Under a service robot, a steel rocker carries a drive wheel and a castor, and swings ±7° on a cross pin. This part hangs the rocker on that pin. Zero is the middle of the pin's axis; x runs along it, z up.

- Pin: 12 mm, ground. It runs in two bought flanged bushes, 14 mm outside and 12 mm long, with flanges 20 × 1 mm, one from each end.
- The fork that holds the pin is 70.4 mm wide inside.
- Rocker: its flat underside is at z = 50. It is 8 mm thick, with holes for M6 screws at (±24, ±14) and 5 mm dowel holes at (0, ±14).
- Load: up to 2.2 kN on the pin, down or fore and aft, when the robot is about to tip over one corner. Of this, 1.9 kN comes from a strut that pulls on the rocker fore and aft, 68 mm to one side of the pin's middle.
- Nothing lower than z = −20, for ground clearance.
- Wet-mopped floors; 200 a year.

The load is modest. The strut pulls to one side, so the nearer bush takes about 3.3 kN; on 12 × 11 mm that is 25 MPa. Aluminium 6061 is enough, and 200 a year suit milling. The profile is the same all along x, so the block is milled standing on end.

It is 68 mm long. With both flanges that makes 70 mm, which leaves 0.2 mm a side in the fork. One 14 H7 bore is reamed right through, so both bushes line up, and both mouths are chamfered for pressing them in.

The eye has a radius of 14 mm, which leaves 7 mm of wall round the bore and ends well above the ground limit. From there the flanks widen to 44 mm at z = 30 and run straight up to the rocker. That 20 mm of full width holds the four M6 threads, 14 mm deep. Two pressed dowels take the fore-and-aft load off the screws.

The part in FreeCAD (millimetres):

```python
"""Pivot block. Hangs under a rocker."""

import FreeCAD as App
import Part
from FreeCAD import Vector
from math import acos, atan2, cos, hypot, sin

ROCKER_Z = 100
ROCKER_W = 68
PIVOT_Z = 50
PIVOT_EYE = 14
PIVOT_HALF = 22
PIVOT_BUSH = (12, 12, 20)
PIVOT_DROP = ROCKER_Z - PIVOT_Z
PIVOT_SCREWS = (24, 14)
METRIC = {2: (0.4, 2.4, 3.8, 1.5), 2.5: (0.45, 2.9, 4.5, 2), 3: (0.5, 3.4, 5.5, 2.5), 4: (0.7, 4.5, 7, 3), 5: (0.8, 5.5, 8.5, 4), 6: (1, 6.6, 10, 5), 8: (1.25, 9, 13, 6)}
PRESS = 0.03
DOWN = Vector(0, 0, -1)
LEFT = Vector(1, 0, 0)
RIGHT = Vector(-1, 0, 0)


def corners(u, v):
    return [(u, v), (-u, v), (-u, -v), (u, -v)]


def on_z(z, points):
    return [Vector(x, y, z) for x, y in points]


def drill(shape, d, depth, way, points):
    for point in points:
        shape = shape.cut(Part.makeCylinder(d / 2, depth, point, way))
    return shape


def tap(shape, screw, depth, way, points):
    """Blind threads, drilled on past their ends."""
    shape = drill(shape, screw, depth, way, points)
    return drill(shape, screw - METRIC[screw][0], depth + 3 * METRIC[screw][0], way, points)


def lead_in(shape, d, mouths):
    for point, way in mouths:
        shape = shape.cut(Part.makeCone(d / 2 + 0.4, d / 2, 0.4, point, way))
    return shape


def pivot_dowels():
    return [(0, -PIVOT_SCREWS[1]), (0, PIVOT_SCREWS[1])]


half, seat, neck = ROCKER_W / 2, PIVOT_BUSH[0] + 2, PIVOT_DROP - 20  # H7, for wrapped bushes to ISO 3547

# The flanks run from the neck tangent to the eye
angle = atan2(neck, PIVOT_HALF) - acos(PIVOT_EYE / hypot(PIVOT_HALF, neck))
y, z = PIVOT_EYE * cos(angle), PIVOT_EYE * sin(angle)
eye = Part.Arc(Vector(-half, -y, z), Vector(-half, 0, -PIVOT_EYE), Vector(-half, y, z)).toShape()
sides = Part.makePolygon([
    Vector(-half, y, z),
    Vector(-half, PIVOT_HALF, neck),
    Vector(-half, PIVOT_HALF, PIVOT_DROP),
    Vector(-half, -PIVOT_HALF, PIVOT_DROP),
    Vector(-half, -PIVOT_HALF, neck),
    Vector(-half, -y, z),
])
pivot = Part.Face(Part.Wire([eye] + sides.Edges)).extrude(Vector(ROCKER_W, 0, 0))

pivot = drill(pivot, seat, ROCKER_W, LEFT, [Vector(-half, 0, 0)])
pivot = lead_in(pivot, seat, [(Vector(-half, 0, 0), LEFT), (Vector(half, 0, 0), RIGHT)])
pivot = tap(pivot, 6, 14, DOWN, on_z(PIVOT_DROP, corners(*PIVOT_SCREWS)))
pivot = drill(pivot, 5 - PRESS, 6, DOWN, on_z(PIVOT_DROP, pivot_dowels()))

result = pivot
Part.show(result)
```
